Please design the key that unlocks a wafer pod's door from our port door. Take z = 0 at the port door's front face, positive toward the pod.

- Pod side (standard): a round stem of 5 mm, then a cross head 13 × 4 mm that lies between z = 5 and 9.
- Drive side: an actuator shaft of 6 mm diameter ends at z = −3. From z = −11 to −3 it has a flat 2.5 mm from its axis. With the flat facing sideways, the head must stand upright.
- The key goes in from the front, through a 10.2 mm hole in the door. That hole is 3 mm deep; behind it there is a bore of at least 14 mm round the shaft.

The actuator turns it 90° with up to 0.7 N m, for every pod. It works in clean-room air and must not shed particles or come loose. We need 200 a year.

The pod fixes the head and stem; my part is how the key holds the shaft. I turn it from 304 bar, which doesn't rust in clean air, and then mill the round 14 mm head down to 13 × 4 mm with rounded corners. The bore is drilled undersize, at 4.9 mm, and spark-eroded to its D shape, because boring it round to full size would take its flat away.

The body is 10 mm across, so it passes the 10.2 mm hole, and 11 mm long. Its blind bore is 6.02 mm, which slides onto the 6 mm shaft by hand, and 8 mm deep to match the flat. A matching flat inside the bore, 2.52 mm from the axis, carries the torque and sets the head upright, so the retaining compound in the gap only has to stop the key from sliding off. A cross screw would need access behind the door and could work loose.

A press would be too tight. With a 5.97 mm bore, 0.03 mm on 6 mm stretches the bore by 0.5%, and 304 yields at about 0.1%. The yielding wall would still grip with about 100 MPa on 120 mm², so at a friction of 0.15 the key would need 1.8 kN to go on, and the small actuator's bearings would have to take it. The compound must be one for stainless steel, and only a thin film of it goes on: the gap holds less than 2 mm³, and any more would run back along the shaft into the actuator.

The bore leaves a 2 mm wall and 3 mm of solid metal under the stem. The stem is the weakest place: 16 × 700 N mm / (π × 5³) = 29 MPa in shear, which is low for 304. The surface is blackened.

The model, in CadQuery:

```python
"""Latch key."""

import cadquery as cq

SLIP = 0.02  # filled with retaining compound
DOOR_T = 12

# Port door T key: stem 5, head 13 x 4, on the flat of the actuator's shaft.
body = cq.Workplane("XY", origin=(0, 0, 1 - DOOR_T)).circle(10 / 2).extrude(DOOR_T - 1)
stem = cq.Workplane("XY").circle(5 / 2).extrude(5)
head = (
    cq.Workplane("XY", origin=(0, 0, 5))
    .rect(4, 13)
    .extrude(4)
    .edges("|Z")
    .fillet(1.5)
)

bore = cq.Workplane("XY", origin=(0, 0, 1 - DOOR_T)).circle((6 + SLIP) / 2).extrude(8)
flat = cq.Workplane("XY", origin=(3 + SLIP, 0, 1 - DOOR_T)).rect(1, 5).extrude(8)

result = body.union(stem).union(head).cut(bore).union(flat)
```
